Each of a cargo drone's four legs needs a fitting that joins it to the underside of the frame.

The datum is the point where the leg's axis meets the flat underside. From there the leg runs down and outward, 15° off vertical. It is a tube of 28.575 mm outside diameter whose top end stops 10 mm short of the datum, measured along its axis. A 5.3 mm hole crosses it 34 mm from the datum, in the plane of the lean. The frame has two 5.5 mm holes, 25 mm fore and aft of the datum. M5 screws come down through them from above and reach 9 mm below the underside.

One leg holds a sensor, so a thin cable with its plug must pass up through an 11 mm hole at the datum.

A hard landing pushes 540 N up each leg. In flight a slung load pulls 245 N down it. Dealers replace bent legs in the field. We build 800 of these a year.

Landing pushes the leg in and flight pulls it out, so the socket needs a floor for one and a cross screw for the other. I mill it from 6061-T6 along the leg's axis, then tilt it 15° to cut the mounting face and its threads.

A 28.75 mm bore takes the tube with 0.18 mm of play, so a bent leg still draws out. It is 42 mm deep in a 40 mm barrel, which leaves a 5.6 mm wall. The tube's end rests on the floor, and an 11 mm hole through it passes the cable.

The cross hole is 5.3 mm on the outer side and threaded M5 on the inner, so one screw holds the leg without a nut. In flight it bears on the barrel and tube with only 245 N.

The flange is 42 × 66 mm with well-rounded corners. It spreads the load fore and aft, where the two M5 threads sit clear of the barrel's bore.

CAD program (build123d, mm):

```python
"""Leg socket. The origin is the datum; z runs up the leg's axis, 15° off vertical, x to the outer side and y fore and aft."""

import math
from build123d import *

CROSS_HOLE = 5.3
LEAD_IN = 0.5
LEG_LEAN = 15
SOCKET_D, SOCKET_L, SOCKET_FLOOR, SOCKET_FLANGE, SOCKET_SCREWS, SOCKET_PIN = 40, 52, 10, (42, 66, 14), 50, 34
SOCKET_BORE = 28.75
COMPASS_WAY = 11
UP = Location()
TO_X = Rot(0, 90, 0)
HANGING = (Align.CENTER, Align.CENTER, Align.MAX)


def near(shapes, *points):
    return [shapes.sort_by_distance(point)[0] for point in points]


def rounded(points, radius=0, plane=Plane.XY):
    """A closed outline; radius is one number or one for each corner."""
    radii = radius if isinstance(radius, (list, tuple)) else [radius] * len(points)
    clockwise = sum((b[0] - a[0]) * (b[1] + a[1]) for a, b in zip(points, [*points[1:], points[0]])) > 0
    with BuildSketch(plane) as sketch:
        Polygon(*(points[::-1] if clockwise else points), align=None)
        for point, r in zip(points, radii):
            if r:
                fillet(near(sketch.vertices(), point), r)
    return sketch.sketch


def spun(points, place=UP):
    """The solid of a (radius, z) outline."""
    with BuildPart() as part:
        revolve(rounded(points, plane=Plane.XZ), Axis.Z)
    return place * part.part


def bore(d, start, end, place=UP, lead=LEAD_IN):
    """A bore along z with a lead-in at its mouth, which is at start."""
    way = math.copysign(1, end - start)
    return spun([(0, start), (d / 2 + lead, start), (d / 2, start + way * lead), (d / 2, end), (0, end)], place)


SOCKET_FACE = Rot(0, LEG_LEAN, 0)  # the socket's top, which lies against the frame's flat underside

with BuildPart() as part:
    with BuildSketch(Plane.XY.offset(-SOCKET_FLANGE[2])):
        RectangleRounded(*SOCKET_FLANGE[:2], 14)
    extrude(amount=2 * SOCKET_FLANGE[2])
    Cylinder(SOCKET_D / 2, SOCKET_L, align=HANGING)
    split(bisect_by=Plane(SOCKET_FACE), keep=Keep.BOTTOM)
    add(bore(SOCKET_BORE, -SOCKET_L, -SOCKET_FLOOR), mode=Mode.SUBTRACT)
    Hole(COMPASS_WAY / 2)
    with Locations(*[SOCKET_FACE * Pos(0, side * SOCKET_SCREWS / 2, 0) for side in (-1, 1)]):
        Hole(5 / 2, 17)
    for side, d in ((1, CROSS_HOLE), (-1, 5)):
        with Locations(Pos(side * SOCKET_D / 2, 0, -SOCKET_PIN) * TO_X):
            Hole(d / 2, SOCKET_D / 2)

result = part.part
```
